Under a robot's cast forearm there is an inspection window of 92 × 36 mm with rounded corners. It needs a lid that keeps brake dust and oil mist out and that a fitter can take off with one key. Round the window lies a flat milled seat, 144 × 74 mm, with four M5 threads at the corners of a 122 × 52 mm rectangle on the same centre. Nothing loads the lid, but it faces the floor and gets the odd knock. 150 robots a year have one each.

With a flat seat and no load, a flat plate is enough. It is laser-cut from 3 mm aluminium 5052-H32 sheet, which needs no tooling at this volume and does not rust, and is powder coated.

At 140 × 70 mm it lies within the seat with 2 mm to spare on every side. It overlaps the window by 24 mm at the ends and 17 mm along the sides, a broad face against dust. The corners are rounded to 10 mm.

Four Ø5.5 holes give the M5 screws half a millimetre of play, and their centres are 9 mm from the edges. Three millimetres stays flat between screws 122 mm apart and can take a knock. There are no folds, so the lid fits either way round.

CAD program (FreeCAD, mm):

```python
"""Belly cover."""

import FreeCAD as App
import Part
from FreeCAD import Vector

M5_CLEAR = 5.5
COVER_T = 3
BELLY_SIZE = (140, 70)
BELLY_SCREWS = [(x, y) for x in (-61, 61) for y in (-26, 26)]

w, h = BELLY_SIZE
thickness = COVER_T

cover = Part.makeBox(w, h, thickness, Vector(-w / 2, -h / 2, 0))
corners = [e for e in cover.Edges if e.BoundBox.ZLength > thickness / 2]
cover = cover.makeFillet(10, corners)

drilled = [Part.makeCylinder(M5_CLEAR / 2, thickness + 2, Vector(x, y, -1)) for x, y in BELLY_SCREWS]

result = cover.cut(drilled)
Part.show(result)
```
